Under a survey drone a payload plate hangs from an upper plate on four rubber dampers. Each damper needs a rod that links it to the plate below, and the payload must stay up even if the rubber tears. Origin on the lower plate's top face, z up.
- Lower plate: 4 mm thick, 6.6 mm hole for a screw from below.
- Damper: 8 mm bore, from z 93.2 to 115.2. It sits in a 12 mm hole in the upper plate, with a 20 mm cushion above the plate and a small lip under it.
- A steel washer lies on the cushion: 20 mm across, 1.5 mm thick, 5.3 mm hole.
- Load: 460 N downward in a hard landing.
- The rod must not squeeze the damper at rest.
- Outdoors; 400 a year.

The payload must press on the rubber, not pull at it. The rod therefore passes up through the damper and hangs from the washer on top. If the rubber tears, the washer still cannot pass the upper plate.

It is a round piece, turned from 6061-T6 bar and anodised. The body is 10 mm thick up to z 93.2. An 8 mm stem then fills the damper's bore and ends level with its top at z 115.2. The stem is as long as the damper, 22 mm, so the washer and the shoulder just touch it without squeeze. The shoulder meets the lower lip when the payload bounces up.

Both ends are tapped 12 mm deep: M5 above, for a screw through the washer, and M6 below. The weakest section is the stem round its M5 thread, where 460 N on 31 mm² is 15 MPa. The diameters follow the damper and the threads, not the stress.

The model, in CadQuery:

```python
"""Hanger. Its stem passes up through a damper to a washer, so that the payload presses on the rubber and cannot fall if that tears."""

import math
import cadquery as cq

PITCH = {2.5: 0.45, 3: 0.5, 4: 0.7, 5: 0.8, 6: 1}  # ISO coarse threads
HULL_Z = 622
BELLY_COVER_T = 0.8
PAYLOAD_T = 4
UPPER_PLATE_Z, LOWER_PLATE_Z = HULL_Z - BELLY_COVER_T - PAYLOAD_T, 517
DAMPER_H = 15
DAMPER_BORE = 8
DAMPER_LIP = (16, 3)
PAYLOAD_POST_D = 10
HANGER_THREAD_L = 12


def drill_depth(d, thread):
    """How deep the tap drill goes under a blind thread."""
    return thread + 3 * PITCH[d]


def tapped_hole(d, depth):
    """A blind tapped hole, down from z = 0."""
    core, floor = (d - PITCH[d]) / 2, drill_depth(d, depth)
    return (
        cq.Workplane("XZ")
        .polyline([(0, 0), (d / 2, 0), (d / 2, -depth), (core, -depth), (core, -floor), (0, -floor - core * math.tan(math.radians(20)))])
        .close()
        .revolve(360, (0, 0), (0, 1))
    )


HANGER_SHOULDER = UPPER_PLATE_Z - DAMPER_LIP[1] - LOWER_PLATE_Z - PAYLOAD_T
HANGER_L = UPPER_PLATE_Z + DAMPER_H - LOWER_PLATE_Z
HANGER_STEM = [(DAMPER_BORE / 2 - 0.4, HANGER_L), (DAMPER_BORE / 2, HANGER_L - 1), (DAMPER_BORE / 2, HANGER_SHOULDER), (PAYLOAD_POST_D / 2, HANGER_SHOULDER)]

hanger = (
    cq.Workplane("XZ")
    .polyline([(0, HANGER_L), *HANGER_STEM, (PAYLOAD_POST_D / 2, 0.3), (PAYLOAD_POST_D / 2 - 0.3, 0), (0, 0)])
    .close()
    .revolve(360, (0, 0), (0, 1))
    .cut(tapped_hole(5, HANGER_THREAD_L).translate((0, 0, HANGER_L)))
    .cut(tapped_hole(6, HANGER_THREAD_L).rotate((0, 0, 0), (1, 0, 0), 180))
)

result = hanger
```
